Output shaft and final wheel of a robot servo, in one rotating unit. Heights are from the lower bearing's underside, in mm.

- Lower bearing: Ø13 outside, 3.5 high, on a fixed post; the gear slips over it
- Driving pinion: hardened, module 0.5, 10 teeth, shift +0.5, 20°, centres 10.85, full teeth from 2.1 to 6.3; ratio 3.3:1; a Ø14.8 wheel turns with it just above
- Upper bearing: bore 6, from 8.6 to 11.1; slip fit
- Shaft O-ring, 6 × 0.5, just above it
- Horn end: standard 25-tooth spline, Ø5.8 over Ø5.2, from 12 to 16.7; M3 thread inside; shaft end at 17.1
- Sensor blade from below: acetal, 1.8 thick on a Ø3 shaft, tip at 5.7; no play allowed
- 2.75 N m at stall; the horn end meets rain
- The shop can't cut an outside spline this fine
- 50,000 a year

The spline decides the process. It can't be cut here, so the blank is metal-injection-moulded in 16MnCr5 with spline and sensor slot in place. The gear teeth are then hobbed and hardened, and the bearing seats ground.

- The wheel has 33 teeth with a shift of −0.3, which suits the 10.85 centres.
- Its lower side is a skirt of Ø14.6 over the bearing. The bearing reaches 1.4 mm in under the teeth, which saves that height.
- The upper journal is Ø5.99, a slip fit. Beyond it the shaft is 0.03 smaller, to leave room for plating against rust. The spline is moulded smaller by the plating too, 0.015 all round, flanks included: Ø5.77 over Ø5.17, which plates up to the standard Ø5.8 over Ø5.2. Moulded at full size, it would grow to Ø5.83 and sit too tight in its horn.
- The shaft's weakest section is the spline's root round the M3 thread: 2,750 / 24.1 = 114 MPa at stall. The tooth roots take far more: 2,750 / 8.33 = 330 N on 3.8 × 0.5 mm is 174 MPa, and the tooth's form and notch make that about four times as much, 700 MPa in bending. Case-hardened roots bear over 1,000 for a short time.
- The sensor slot is 1.75 wide, 0.05 tight on the blade. It is relieved in the middle, so only four narrow lands grip, and its mouth is flared to guide the blade.

CAD program (FreeCAD, mm):

```python
"""Output gear. z = 0 is the end of the skirt, which holds the lower bearing partly below the teeth. The constants in _Z count from 1 mm lower."""

import FreeCAD as App
import Part
from FreeCAD import Vector
from math import acos, cos, pi, radians, sin, tan

PRESSURE_ANGLE, ROOT_FILLET = 20, 0.35  # the fillet in modules
WHEEL = (1, 0.045)
OUTPUT_WHEEL = (0.5, 33, -0.3, *WHEEL)
SPLINE_TEETH, SPLINE_D, SPLINE_ROOT_D, SPLINE_LAND = 25, 5.8, 5.2, 0.1  # the standard 25T servo spline
EDGE, LEAD_IN, END_PLAY = 0.1, 0.2, 0.2  # broken edge; chamfer of a fit; end play of each shaft, and room for the mouldings' scatter
GEAR_GAP = 2 * END_PLAY
FIRST_WHEEL_W, SECOND_WHEEL_W, OUTPUT_W, THIRD_WHEEL_W = 0.9, 1.8, 3.8, 1.9
FIRST_WHEEL_Z = -0.4
SECOND_WHEEL_Z = FIRST_WHEEL_Z + FIRST_WHEEL_W + GEAR_GAP
OUTPUT_Z = SECOND_WHEEL_Z + SECOND_WHEEL_W + GEAR_GAP
THIRD_WHEEL_Z = OUTPUT_Z + OUTPUT_W + GEAR_GAP
UPPER_BEARING_Z = THIRD_WHEEL_Z + THIRD_WHEEL_W + GEAR_GAP
SHOULDER_Z = UPPER_BEARING_Z - END_PLAY
SPLINE_Z, SHAFT_TOP_Z, NOSE_D, NOSE_L = 13, 18.1, 5, 0.4
BEARING_BORE = 6
BEARING_RELIEF = 0.2
BEARING_W = 2.5
LOWER_BEARING_D = 13
LOWER_BEARING_W = 3.5
LOWER_OUTER_RING_BORE = 11.2
LOWER_BEARING_Z = 1
SKIRT_D = 14.6
SHOULDER_D = 6.5
JOURNAL_D, GEAR_SEAT_D = BEARING_BORE - 0.01, LOWER_BEARING_D + 0.01  # the upper bearing is pressed into its moulding, the lower onto its own; the output gear slips into the upper and over the lower
PLATING = 0.015  # on each face, from the seal's journal to the shaft's end
SEAL_JOURNAL_D = JOURNAL_D - 2 * PLATING  # leaves room for the plating
SLOT_L, SLOT_W, SLOT_DEPTH, SLOT_RELIEF_D, SLOT_LEAD_IN = 3.8, 1.75, 2.3, 2.3, 0.3  # the slot grips the edges of the potentiometer's blade by 0.05
SHAFT_THREAD_D, SHAFT_THREAD_L, SHAFT_CORE_D, SHAFT_CORE_L = 3, 6, 2.5, 7.5


def polar(radius, angle, z=0):
    return Vector(radius * cos(angle), radius * sin(angle), z)


def tip_d(gear):
    module, teeth, shift, addendum, _ = gear
    return module * (teeth + 2 * shift + 2 * addendum)


def root_d(gear):
    module, teeth, shift, *_ = gear
    return module * (teeth + 2 * shift - 2.5)


def tangent_arc(start, heading, end):
    """Arc that leaves start along the unit vector heading."""
    chord = end - start
    along = Vector(chord).normalize()
    middle = start + (heading + along) * (chord.Length / (2 * (1 + heading.dot(along))))
    return Part.Arc(start, middle, end).toShape()


def toothed(gear):
    """Involute outline with a tooth on +x."""
    module, teeth, shift, _, thinning = gear
    pressure = radians(PRESSURE_ANGLE)
    base, root = module * teeth / 2 * cos(pressure), root_d(gear) / 2
    tip = tip_d(gear) / 2
    thickness = module * (pi / 2 + 2 * shift * tan(pressure)) - thinning

    def half_angle(radius):
        roll = acos(min(base / radius, 1))
        return thickness / (module * teeth) + tan(pressure) - pressure - tan(roll) + roll

    def both_flanks(points):
        return points, [Vector(p.x, -p.y, 0) for p in points]

    foot = max(base, root + ROOT_FILLET * module)
    radii = [foot + (tip - foot) * (k / 4) ** 1.5 for k in range(5)]
    flanks = both_flanks([polar(r, half_angle(r)) for r in radii])
    toe_angle = half_angle(foot) + ROOT_FILLET * module / root
    toes = both_flanks([polar(root, toe_angle), polar(1, toe_angle - pi / 2)])
    sides = []
    for flank, (toe, heading) in zip(flanks, toes):
        involute = Part.BSplineCurve()
        involute.interpolate(flank)
        sides.append([tangent_arc(toe, heading, flank[0]), involute.toShape()])
    left, right = sides
    tip_arc = Part.Arc(flanks[1][-1], Vector(tip, 0, 0), flanks[0][-1]).toShape()
    root_arc = Part.Arc(toes[0][0], polar(root, pi / teeth), polar(root, 2 * pi / teeth - toe_angle)).toShape()
    tooth = right + [tip_arc] + left[::-1] + [root_arc]
    edges = [edge.rotated(Vector(0, 0, 0), Vector(0, 0, 1), k * 360 / teeth) for k in range(teeth) for edge in tooth]
    return Part.Face(Part.Wire(edges))


def spline_points(z, grip=0):
    """Corners of the 25T serration; grip narrows it all round."""
    tip, root, pitch = SPLINE_D / 2 - grip, SPLINE_ROOT_D / 2 - grip, 2 * pi / SPLINE_TEETH
    tip_land, root_land = SPLINE_LAND - grip, SPLINE_LAND + grip  # so that the flanks move in by grip too
    tooth = [(tip, -tip_land / 2 / tip), (tip, tip_land / 2 / tip), (root, (pitch - root_land / root) / 2), (root, (pitch + root_land / root) / 2)]
    return [polar(radius, k * pitch + angle, z) for k in range(SPLINE_TEETH) for radius, angle in tooth]


def spline(z, grip=0):
    points = spline_points(z, grip)
    return Part.Face(Part.makePolygon(points + points[:1]))


def turned(*points):
    """Half section through the axis from (diameter, height) pairs, revolved."""
    corners = [Vector(d / 2, 0, z) for d, z in points]
    section = Part.Face(Part.makePolygon(corners + corners[:1]))
    return section.revolve(Vector(0, 0, 0), Vector(0, 0, 1), 360)


def output_spline(under=0):
    """Straight, so that its flanks bear along their length, with a lead-in at the top; under leaves room for plating."""
    foot, top = SPLINE_Z - LOWER_BEARING_Z, SHAFT_TOP_Z - NOSE_L - LOWER_BEARING_Z
    teeth = spline(foot, under).extrude(Vector(0, 0, top - foot))
    return teeth.cut(turned((SPLINE_D - 2 * LEAD_IN, top), (SPLINE_D + 2 * LEAD_IN, top), (SPLINE_D + 2 * LEAD_IN, top - 2 * LEAD_IN)))


def slot_outline(length, width, z):
    """Round-ended slot along x, by its overall length."""
    x, r = (length - width) / 2, width / 2
    return Part.Wire([
        Part.LineSegment(Vector(-x, -r, z), Vector(x, -r, z)).toShape(),
        Part.Arc(Vector(x, -r, z), Vector(x + r, 0, z), Vector(x, r, z)).toShape(),
        Part.LineSegment(Vector(x, r, z), Vector(-x, r, z)).toShape(),
        Part.Arc(Vector(-x, r, z), Vector(-x - r, 0, z), Vector(-x, -r, z)).toShape(),
    ])


def blade_slot():
    """Takes the potentiometer's blade: a flared mouth, and a relieved middle that leaves four narrow lands to grip it."""
    floor = LOWER_BEARING_W + BEARING_RELIEF
    mouth = Part.makeLoft([slot_outline(SLOT_L + 2 * SLOT_LEAD_IN, SLOT_W + 2 * SLOT_LEAD_IN, floor),
                           slot_outline(SLOT_L, SLOT_W, floor + SLOT_LEAD_IN)], True, True)
    slot = Part.Face(slot_outline(SLOT_L, SLOT_W, floor)).extrude(Vector(0, 0, SLOT_DEPTH))
    relief = Part.makeCylinder(SLOT_RELIEF_D / 2, SLOT_DEPTH, Vector(0, 0, floor))
    return slot.fuse(relief).removeSplitter().fuse(mouth).removeSplitter()


wheel, shoulder, seal, foot, top = (z - LOWER_BEARING_Z for z in (OUTPUT_Z, SHOULDER_Z, UPPER_BEARING_Z + BEARING_W, SPLINE_Z, SHAFT_TOP_Z))
seat, floor = GEAR_SEAT_D, LOWER_BEARING_W + BEARING_RELIEF
gear = toothed(OUTPUT_WHEEL).translated(Vector(0, 0, wheel)).extrude(Vector(0, 0, OUTPUT_W))
gear = gear.fuse(turned((0, 0), (SKIRT_D, 0), (SKIRT_D, wheel), (SHOULDER_D, wheel), (SHOULDER_D, shoulder), (JOURNAL_D, shoulder), (JOURNAL_D, seal), (SEAL_JOURNAL_D, seal),
                        (SEAL_JOURNAL_D, foot - EDGE), (SEAL_JOURNAL_D - 2 * EDGE, foot), (NOSE_D, foot), (NOSE_D, top), (0, top))).removeSplitter()
gear = gear.fuse(output_spline(PLATING)).removeSplitter()
gear = gear.cut(turned((0, 0), (seat + 2 * LEAD_IN, 0), (seat, LEAD_IN), (seat, LOWER_BEARING_W), (LOWER_OUTER_RING_BORE, LOWER_BEARING_W), (LOWER_OUTER_RING_BORE, floor), (0, floor)))
gear = gear.cut(blade_slot())
point = SHAFT_CORE_D / 2 / tan(radians(59))
gear = gear.cut(turned((0, top), (SHAFT_THREAD_D, top), (SHAFT_THREAD_D, top - SHAFT_THREAD_L), (SHAFT_CORE_D, top - SHAFT_THREAD_L),
                       (SHAFT_CORE_D, top - SHAFT_CORE_L), (0, top - SHAFT_CORE_L - point)))

result = gear.removeSplitter()
Part.show(result)
```
